- Free front roller under a toy robot's foot. Two of them, with two driven wheels 50.5 mm behind, carry the toy.
- Pin: steel, 2 mm diameter, fixed, its centre 5 mm above the floor.
- Opening in the foot's floor: 6.4 mm along the pin, 10.8 mm across it.
- It rolls at up to 0.18 m/s on hard indoor floors. When the toy spins on the spot it is dragged sideways, and must slide easily without marking the floor.
- Load: about 0.7 N in play, far more for a moment when a child leans on the toy.
- Dry, no maintenance. 200,000 a year.

Sliding matters as much as rolling here, both on the pin and sideways on the floor. Acetal does both dry, so there is no bush and no tyre.

The pin's height fixes the diameter at 10 mm. The bore is 2.2 mm, for free running. The hub is 6 mm long, which leaves 0.2 mm at each end of the opening, and the rim is 5.4 mm wide, so only the small hub faces touch the sides.

The rim is crowned by 0.1 mm and its edges are cut back, so it doesn't dig in when dragged sideways. Between hub and rim a 1.4 mm web keeps the sections thin for injection moulding. The mould parts round the crown, and the gate sits on the sunk web, clear of the running faces.

The model, in CadQuery:

```python
"""Idler."""

import cadquery as cq

IDLER_R = 5
IDLER_W = 6
IDLER_PIN_D = 2

half, hub = IDLER_W / 2, 2.1
quarter = [(hub, 0.7), (hub - 0.05, half), ((IDLER_PIN_D + 0.2) / 2, half)]
rim = [(IDLER_R, 0), (IDLER_R - 0.1, half - 0.9), (IDLER_R - 0.5, half - 0.3), (IDLER_R - 1.4, half - 0.3), (IDLER_R - 1.5, 0.7)]
lower = [(r, -z) for r, z in (rim[1:] + quarter)[::-1]]

idler = (
    cq.Workplane("XZ")
    .polyline(rim + quarter + lower)
    .close()
    .revolve(360, (0, 0, 0), (0, 1, 0))
)

result = idler
```
